Each black knee pad of a toy robot has two recesses, mirror images, for yellow ribbed inserts. This is the insert at +y. In mm: x down the pad, y from its middle, z out from its back.

- Recess corners: (19, 4), (47, 4), (47, 12), (44.5, 24), (19, 24). It runs out over the pad's edge; its sides open outward by 1°.
- Its floor is at z 1.5, 1.5 thick, with a 2.3 hole at (33, 11).
- The pad's face is a half ellipse across y. Half width and height: 18.4 and 10.2 at x 21, 19.4 and 10 at x 35, 19.3 and 7.8 at x 47.
- The insert should carry on the pad's curve, without paint.
- It meets only fingers and knocks.
- 200,000 a year, two for each robot.

A separate yellow moulding gives the second colour without a spray mask. ABS suits it, since it can be cemented to a pad of the same plastic.

The outline is the recess less 0.13 mm all round at the floor, with sides that draft inward as the recess opens outward, so the insert drops in without forcing. Its face follows the pad's curve to within 0.5 mm: it lies 0.5 mm lower along the pad's middle but is flatter, so it crosses that curve at about y 13 and stands up to 0.3 mm proud beyond. On that ground stand a rim, 1.1 to 1.3 mm wide and 0.75 mm high, which ends just proud of the pad near its middle and about 1 mm proud toward its side, and four cross ribs, about 3.3 mm wide at the foot, 2 mm at the crest and 0.55 mm high, which end about level with the pad near its middle and 0.8 mm proud toward its side. Small errors in height then don't show as a step in one smooth surface.

The back is hollowed to a wall of about 1.5 mm, because a solid block up to 8 mm thick would sink. A 2.2 mm dowel, as long as the floor is thick, places the insert while the cement sets. A solid post to carry it would be 3.9 mm thick where it meets the 1.5 mm face, which would sink there. So post and dowel are one cross of ribs, 0.9 mm thick at the face and thinning toward the tip: 3.8 mm across down to the recess's floor, and 2.2 mm across in the hole. The ribs' ends are rounded to that 2.2 mm, because square ends would measure 2.33 mm over their corners and not enter the 2.3 mm hole. A round dowel on the end of a cross would trap the core's steel between the ribs.

CAD program (CadQuery, mm):

```python
"""Knee insert left. x and y are the pad's; z = 0, the mould's parting plane, is the recess's floor, 1.5 out from the pad's back."""

import math
import cadquery as cq


def slim(rows):
    """Rows (x, half width, top, n) of a body that is symmetric about y = 0."""
    return [(x, -half, half, top, n) for x, half, top, n in rows]


def oblong(x0, x1, y0, y1):
    return [(x0, y0), (x1, y0), (x1, y1), (x0, y1)]


WALL = 1.5
DRAFT, FINE = 1, 0.6  # degrees on walls; on ribs, bosses and pins
TALL = 70  # higher than any shell
PLAY = 0.1  # a side, between mouldings
LEAD = 0.3  # the lead-in chamfer of a peg or bore
SPIGOT = 4.4
DOWEL = 2.2
KNEE = slim([(0, 7.5, 2.5, 2.6), (4, 10.5, 6, 2.5), (12, 14.5, 8.8, 2.2), (21, 18.4, 10.2, 2), (35, 19.4, 10, 2), (47, 19.3, 7.8, 2.1), (54, 18.8, 4.6, 2.5)])
INSERT = [(19, 4), (47, 4), (47, 12), (44.5, 24), (19, 24)]
INSERT_RIBS, INSERT_RIM, INSERT_DOWEL = (24, 29.7, 35.4, 41.1), 1.4, (33, 11)
INSERT_CROSS = 0.75  # thickness of the dowel's ribs at z = -2, just past its tip; their draft makes it 0.9 at the face


def tan(degrees):
    return math.tan(math.radians(degrees))


def reached(values, x):
    """How many of the rising values are at or below x."""
    return sum(v <= x for v in values)


def running(steps):
    """The running total of the steps, from 0."""
    totals = [0]
    for step in steps:
        totals.append(totals[-1] + step)
    return totals


def outline(points, z=0, inset=0):
    """A closed wire at height z through anticlockwise corners (x, y), drawn in by inset."""
    spots = [cq.Vector(x, y, z) for x, y in points]
    corners = []
    for k, p in enumerate(spots):
        a, b = (p - spots[k - 1]).normalized(), (spots[(k + 1) % len(spots)] - p).normalized()
        corners.append(p + cq.Vector(0, 0, 1).cross(a + b) * (inset / (1 + a.dot(b))))
    return cq.Wire.makePolygon(corners, close=True)


def pad(points, z0, z1, draft=DRAFT, inset=0):
    """An outline extruded from z0 to z1. It narrows upward by draft (widens, if negative)."""
    return cq.Solid.makeLoft([outline(points, z, inset + (z - z0) * tan(draft)) for z in (z0, z1)], True)


def row_at(rows, x):
    """(y0, y1, top, n) at x, on curves that pass through the rows and never overshoot them."""
    x = min(max(x, rows[0][0]), rows[-1][0])
    k = min(reached([r[0] for r in rows], x), len(rows) - 1) - 1
    rates = [[(v - u) / (b[0] - a[0]) for u, v in zip(a[1:], b[1:])] for a, b in zip(rows, rows[1:])]
    slopes = [rates[0], *([2 * p * q / (p + q) if p * q > 0 else 0 for p, q in zip(a, b)] for a, b in zip(rates, rates[1:])), rates[-1]]
    h = rows[k + 1][0] - rows[k][0]
    t = (x - rows[k][0]) / h
    return [(1 + 2 * t) * (1 - t) ** 2 * a + t * (1 - t) ** 2 * h * p + t * t * (3 - 2 * t) * b + t * t * (t - 1) * h * q
            for a, b, p, q in zip(rows[k][1:], rows[k + 1][1:], slopes[k], slopes[k + 1])]


def section(x, y0, y1, top, n, lean, tilt=0):
    """An arch across x, from just under the parting to top. n: 2 an ellipse, 3 full, 6 nearly square. Its sides lean in, and its plane tilts."""
    y, half, high = (y0 + y1) / 2, (y1 - y0) / 2, top + 0.5
    lean = min(lean * high, 0.5 * half)
    turns = [k * math.pi / 200 for k in range(201)]
    rise = [math.sin(t) ** (2 / n) if 0 < k < 200 else 0 for k, t in enumerate(turns)]
    fine = [((half - lean * r) * math.copysign(abs(math.cos(t)) ** (2 / n), math.cos(t)), high * r) for t, r in zip(turns, rise)]
    run = running(math.dist(a, b) for a, b in zip(fine, fine[1:]))
    spots = [(reached(run, s := run[-1] * k / 16) - 1, s) for k in range(1, 16)]
    points = [fine[0], *([a + (b - a) * (s - run[i]) / (run[i + 1] - run[i]) for a, b in zip(fine[i], fine[i + 1])] for i, s in spots), fine[-1]]
    points = [cq.Vector(x + tilt * h, y + v, h - 0.5) for v, h in points]
    ways = [cq.Vector(way * high * tilt, -lean, way * high).normalized() * (run[-1] / 16) for way in (1, -1)]
    arch = cq.Edge.makeSpline(points, tangents=ways, parameters=list(range(17)), scale=False)
    return cq.Wire.assembleEdges([arch, cq.Edge.makeLine(points[-1], points[0])])


def body(rows, wall=0, count=14):
    """A smooth half body along x through rows (x, y0, y1, top, n). With wall, the room inside it."""
    x0, x1 = rows[0][0] + wall, rows[-1][0] - wall

    def inside(x):
        near = [(row_at(rows, x + wall * t / 4), wall * math.sqrt(1 - t * t / 16)) for t in (range(-4, 5) if wall else [0])]
        return x, max(r[0] + w for r, w in near), min(r[1] - w for r, w in near), min(r[2] - w for r, w in near), row_at(rows, x)[3]

    fine = [r for k in range(121) if (r := inside(x0 + (x1 - x0) * k / 120))[2] - r[1] > 2 and r[3] > 0.8]
    run = running(math.hypot(b[0] - a[0], max(abs(v - u) for u, v in zip(a[1:4], b[1:4]))) for a, b in zip(fine, fine[1:]))
    spots = [(min(reached(run, s := run[-1] * k / (count - 1)), len(run) - 1) - 1, s) for k in range(count)]
    even = [inside(fine[i][0] + (fine[i + 1][0] - fine[i][0]) * (s - run[i]) / (run[i + 1] - run[i])) for i, s in spots]
    tilts = [tan(DRAFT) * (1 - 2 * (r[0] - x0) / (x1 - x0)) for r in even]
    return cq.Solid.makeLoft([section(*r, tan(1.5 * DRAFT), tilt) for r, tilt in zip(even, tilts)])


def band(rows, x, wide, high):
    """A raised band round a body."""
    arches = []
    for along, out, tilt in ((-0.5, -0.4, 1), (-0.25, high, 1), (0.25, high, -1), (0.5, -0.4, -1)):
        y0, y1, top, n = row_at(rows, x + along * wide)
        arches.append(section(x + along * wide, y0 - out, y1 + out, top + out, n, tan(1.5 * DRAFT), tilt * min(tan(DRAFT), wide / top / 6)))
    return cq.Solid.makeLoft(arches, True)


def grown(rows, by):
    return [(x, y0 - by, y1 + by, top + by, n) for x, y0, y1, top, n in rows]


def parting():
    """The core's steel under the parting plane."""
    return cq.Workplane("XY", origin=(0, 0, -60)).box(400, 400, 60, centered=(True, True, False))


def stock():
    """Plastic under the parting plane, from which pockets in the core form spigots, pegs and lugs."""
    return cq.Workplane("XY", origin=(0, 0, -55.2)).box(380, 380, 55, centered=(True, True, False))


def knee_insert():
    rows = [(x, y0 + 0.3, y1 - 0.3, top - 0.5 - WALL, n) for x, y0, y1, top, n in KNEE]
    ribs = cq.Workplane("XY").newObject([band(rows, x, 4.4, 0.55) for x in INSERT_RIBS])
    rim = cq.Workplane(obj=body(grown(rows, 0.75))).cut(pad(INSERT, -2, 20, -FINE, inset=INSERT_RIM + 0.1))
    skin = (
        cq.Workplane(obj=body(rows))
        .union(ribs)
        .union(rim)
        .intersect(pad(INSERT, -2, 20, inset=PLAY))
        .union(stock())
    )

    (x, y), thin = INSERT_DOWEL, INSERT_CROSS / 2
    root = (SPIGOT - 0.6) / 2
    dowel = (
        cq.Workplane("XZ")
        .polyline([
            (0, -WALL),
            (DOWEL / 2 - LEAD, -WALL),
            (DOWEL / 2, -WALL + LEAD),
            (DOWEL / 2, 0),
            (root, 0),
            (root + TALL * tan(FINE), TALL),
            (0, TALL),
        ])
        .close()
        .revolve(360, (0, 0), (0, 1))
        .rotate((0, 0, 0), (0, 0, 1), 37)
        .translate((x, y, 0))
    )
    along, across = (pad(oblong(x - a, x + a, y - b, y + b), -2, 20, -FINE) for a, b in ((3, thin), (thin, 3)))
    cross = cq.Workplane(obj=along).union(across).intersect(dowel)  # a cross, whose ends keep the dowel's round
    core = (
        cq.Workplane(obj=body(rows, WALL))
        .intersect(pad(INSERT, -2, 20, inset=1.4))
        .union(parting())
        .cut(cross)
    )
    return skin, core


def make_knee_insert_left():
    skin, core = knee_insert()
    return skin.cut(core)


result = make_knee_insert_left()
```
